A plastic culture tube needs a screw cap that seals by itself and can be worked in wet gloves. Depths are measured down from the tube's rim.

- Neck: 16.25 mm outside at the thread root, mouth 15.05 mm at the rim. The rim is the stop.
- Neck thread: right-hand, rounded, 17.8 mm nominal, two starts, 2 mm pitch, 0.7 mm deep, from 3 to 10 mm. Allow 0.3 mm between neck root and cap crest, on the diameter. It must release after 1.25 turns.
- Seat in the neck: a 7 degree cone, 15 mm across at 3.1 mm depth and 14.54 mm at 5 mm. Squeeze there: 0.25 mm on the diameter.
- Neighbouring caps limit the width to 21.5 mm; a scale line at 18.6 mm depth must stay visible.
- Closing torque 0.5 N m; 16 N of lift from pressure; -20 to 121 °C, loosened when hot.
- Yearly need: 5 million, at low cost.

To seal without a liner, the cap carries its own hollow plug, ending in an open lip 0.5 mm thick and 14.79 mm across. The lip can flex, and pressure pushes it outwards. Its nose tapers to 14.3 mm, so it finds the mouth even off centre.

Medical PP bears the heat, and injection moulding forms lip, thread and grip in one shot. The rim lands under a 1.5 mm roof. The thread zone runs from 8 to 2 mm depth, drawn plain at 17.8 mm. Above it the channel is 16.55 mm, no wider than the thread's crests, so a threaded core can unscrew. Twenty-four notches inside the lower edge hold the cap meanwhile.

An 18.2 mm plain mouth centres the cap before the thread catches. Outside, 90 ribs, 0.2 mm high, help wet gloves pass on the torque. The width is 20.5 mm, and the 16 mm height ends 14.5 mm below the rim, clear of the scale.

The model, in build123d:

```python
"""Cap, upright, with z = 0 at its lower edge, 14.5 mm below the tube's rim when shut.

TUBE_L, THREAD_TOP, ENGAGED_Z and CAP_Z are heights above the tube's foot.
"""

import math
from build123d import *

def tan(degrees):
    return math.tan(math.radians(degrees))


TUBE_L = 101  # nominally 100
TUBE_D = 16
WALL = 0.8
CORNER_R = 0.4
EDGE_R = 0.2
DRAFT = 0.5
NECK_L = 13
RIM_R = 0.1
THREAD_D = 17.8
THREAD_DEPTH = 0.7
THREAD_PLAY = 0.3  # on the diameter, half off the neck and half on the cap; both are drawn plain at THREAD_D
PITCH = 2
STARTS = 2
TURNS = 1.25
THREAD_SETBACK = 3
ROOT_D = THREAD_D - THREAD_PLAY / 2 - 2 * THREAD_DEPTH
LEAD = STARTS * PITCH
THREAD_TOP = TUBE_L - THREAD_SETBACK
ENGAGED_Z = THREAD_TOP - TURNS * LEAD
SEAT_DROP = 5  # from the rim to the seat's foot, where the lip's edge lies when shut
SQUEEZE = 0.25  # on the diameter
LIP_WALL = 0.5
NOSE_L = 0.5
NOSE_ANGLE = 25
SEAT_D = TUBE_D - 2 * WALL + 2 * (NECK_L - SEAT_DROP) * tan(DRAFT)
LIP_D = SEAT_D + SQUEEZE
CAP_D = 20.5
CAP_H = 16
BAND_H = 1.8
GRIP_D = 20
TOP_R = 0.5
RIBS = 90
RIB_R = 0.3
RIB_H = 0.2
RECESS_D = 13
RECESS_H = 3
PLUG_FLOOR = 1
ROOF = 1.5  # the rim lands under it
CHANNEL_D = ROOT_D + THREAD_PLAY  # no wider than the thread's crests, so that the core unscrews
GUIDE_D = 18.2  # plain mouth that centres the cap on the neck
STOP_Z = CAP_H - ROOF
RECESS_Z = CAP_H - RECESS_H
PLUG_Z = RECESS_Z - PLUG_FLOOR
LIP_Z = STOP_Z - SEAT_DROP
CAP_Z = TUBE_L - STOP_Z
CAP_THREAD_Z = ENGAGED_Z - CAP_Z
CAP_THREAD_TOP = THREAD_TOP + PITCH / 2 - CAP_Z
GUIDE_H = CAP_THREAD_Z - THREAD_DEPTH
NOTCHES = 24
NOTCH_W = 1
NOTCH_H = 0.7
NOTCH_D = 19.6


def corners(sketch, *points):
    """The sketch's corners at these (radius, height) points."""
    return [sketch.vertices().sort_by_distance((*point, 0))[0] for point in points]


def make_rib():
    """A round rib with a domed top, which stands on the band and leans with the cap's wall."""
    root = Plane((GRIP_D / 2 + RIB_H - RIB_R, 0, BAND_H)).rotated((0, -DRAFT, 0))
    length = CAP_H - BAND_H - TOP_R
    with BuildPart() as rib:
        with BuildSketch(root.offset(-RIB_R)):
            Circle(RIB_R)
        extrude(amount=length)
        with Locations(root.offset(length - RIB_R)):
            Sphere(RIB_R, rotation=(0, 0, 180))
    return rib.part


shoulder, brim = (GRIP_D / 2 - (CAP_H - BAND_H) * tan(DRAFT), CAP_H), (RECESS_D / 2, CAP_H)
well = (RECESS_D / 2 - RECESS_H * tan(DRAFT), RECESS_Z)
lip_root = (LIP_D / 2 - LIP_WALL - (PLUG_Z - LIP_Z + NOSE_L) * tan(DRAFT), PLUG_Z)
nose = [(LIP_D / 2 - LIP_WALL, LIP_Z - NOSE_L), (LIP_D / 2 - NOSE_L * tan(NOSE_ANGLE), LIP_Z - NOSE_L)]
edge = (LIP_D / 2, LIP_Z)
stop = [(LIP_D / 2 + SEAT_DROP * tan(DRAFT), STOP_Z), (CHANNEL_D / 2, STOP_Z)]
runout = [(CHANNEL_D / 2, CAP_THREAD_TOP + THREAD_DEPTH), (THREAD_D / 2, CAP_THREAD_TOP)]
guide = [(GUIDE_D / 2, GUIDE_H), (GUIDE_D / 2 + GUIDE_H * tan(DRAFT), 0)]
rib = make_rib()
with BuildPart() as cap:
    # Band, wall, top and recess; plug and lip; stop, thread and guide
    with BuildSketch(Plane.XZ) as section:
        Polygon((CAP_D / 2, 0), (CAP_D / 2 - BAND_H * tan(DRAFT), BAND_H), (GRIP_D / 2, BAND_H), shoulder, brim, well, (0, RECESS_Z),
                (0, PLUG_Z), lip_root, *nose, edge,
                *stop, *runout, (THREAD_D / 2, CAP_THREAD_Z), *guide, align=None)
        fillet(corners(section, shoulder, brim), TOP_R)
        fillet(corners(section, well, lip_root, edge, *runout), CORNER_R)
        fillet(corners(section, *stop), RIM_R)
    revolve(axis=Axis.Z)

    # Grip ribs
    with PolarLocations(0, RIBS):
        add(rib)

    # Notches
    with BuildSketch(), PolarLocations(NOTCH_D / 2, NOTCHES):
        RectangleRounded(NOTCH_W, NOTCH_W, EDGE_R, align=(Align.MAX, Align.CENTER))
    extrude(amount=NOTCH_H, mode=Mode.SUBTRACT)

result = cap.part
```
